A small quadcopter stands on four feet, one under each arm. This is the foot.

- It sits in a flat-bottomed pocket, 3.2 mm deep, in the underside of the arm. Measured from the motor shaft toward the body, the pocket is 16 mm wide at 10 mm and narrows evenly to 11.6 mm at 55 mm.
- The lowest bolt heads of the aircraft hang 2.6 mm below the arm's underside and must stay off the ground.
- The loaded aircraft weighs 1.2 kg, so each foot carries 3 N when parked. Landings are harder.
- Concrete, grit and wet grass.
- The owner replaces worn feet without tools.
- 6,000 a year.

A foot that wears out and is replaced without tools should be soft, cheap and stuck on, so I use self-adhesive foam cut on a steel-rule die.

Thickness comes from the stack of heights. The pocket takes 3.2 mm and the bolt heads need 2.6 mm below the arm. At 8 mm the foot stands 4.8 mm proud and leaves 2.2 mm under the heads for the foam to settle. Its area is about 235 mm², so 3 N presses it with only 13 kPa.

The outline is a bone, 21 mm long and 13.6 mm wide at both ends, with an 8 mm waist. Centred 21.5 mm from the shaft, its inner end lies where the pocket is 14 mm wide, so the walls locate it with 0.2 mm on each side. It is the same both ways round and can't be stuck in backwards.

The model, in CadQuery:

```python
"""Landing pad."""

import cadquery as cq

LANDING_T = 8
LANDING_PAD = [(-10.5, 3, 2), (-9, 6.8, 1), (-4, 6.8, 1), (-2.5, 4, 1.5), (2.5, 4, 1.5), (4, 6.8, 1), (9, 6.8, 1), (10.5, 3, 2)]


def flipped(corners):
    """The same corners on the other side of the centre line, in reverse."""
    return [(x, -y, radius) for x, y, radius in reversed(corners)]


corners = LANDING_PAD + flipped(LANDING_PAD)

pad = cq.Workplane("XY").polyline([(x, y) for x, y, _ in corners]).close().extrude(LANDING_T)
for x, y, radius in corners:
    pad = pad.edges(cq.selectors.NearestToPointSelector((x, y, LANDING_T / 2))).fillet(radius)

result = pad
```
